- Seals vacuum between a spinning hollow shaft and the fixed housing round its lower end.
- Shaft tail: 6.3 mm diameter, up to 12,000 rpm, no lubricant. It runs from 1 mm above the housing's mouth to 14 mm below it.
- Housing, measured down from its mouth: a 9.7 mm bore, 13 mm deep, ending on a step with a 7 mm opening.
- Two O-rings of 9.19 x 2.62 mm lie in that bore, 3.5 and 9.3 mm down, in grooves of 14.1 mm diameter. They have to hold the bush still while it follows the shaft's runout.
- Suction below the bush is 0.7 bar or better, and may carry traces of solvent vapour.
- Once the vacuum supply is shut off, gas must leak back in here, so that the wafer comes free.
- Yearly need: 400.

A rubber lip would run dry on this shaft at π × 6.3 mm × 200 turns/s = 4 m/s, so the bush seals by a close gap instead. Its 6.35 mm bore leaves 0.05 mm on the shaft's diameter, along 13 mm of length. That is an opening of 0.5 mm² (π × 6.3 × 0.025). The vacuum supply has to carry this leak, and once it is shut the same leak lets gas in and frees the wafer.

The shaft may still touch, so the material is bearing-grade PEEK, which bears dry rubbing and solvent vapour. It is turned, reamed and parted off in one chucking, which keeps bore and outside concentric.

The outside is 9.5 mm. It squeezes the O-rings from 2.62 to 2.3 mm, enough to stop the bush turning, and leaves it 0.1 mm to float each way. The lower end tapers by 0.4 mm over 1 mm, so it slips through the rings without cutting them.

CAD program (FreeCAD, mm):

```python
"""Vacuum bush. Floats in two O-rings, which keep it from turning, and seals on the shaft's tail by its close gap.

Once the valve has shut, that gap lets air back in and frees the wafer."""

import FreeCAD as App
import Part
from FreeCAD import Vector

BUSH_D = 9.5
BUSH_BORE = 6.35
BUSH_L = 13


def turned(points):
    """A solid of revolution about Z from the closed outline through corners (radius, z)."""
    corners = [Vector(r, 0, z) for r, z in points]
    face = Part.Face(Part.makePolygon(corners + corners[:1]))
    return face.revolve(Vector(0, 0, 0), Vector(0, 0, 1), 360)


bush = turned([(BUSH_BORE / 2, -BUSH_L), (BUSH_D / 2 - 0.4, -BUSH_L), (BUSH_D / 2, 1 - BUSH_L), (BUSH_D / 2, 0), (BUSH_BORE / 2, 0)])

result = bush
Part.show(result)
```
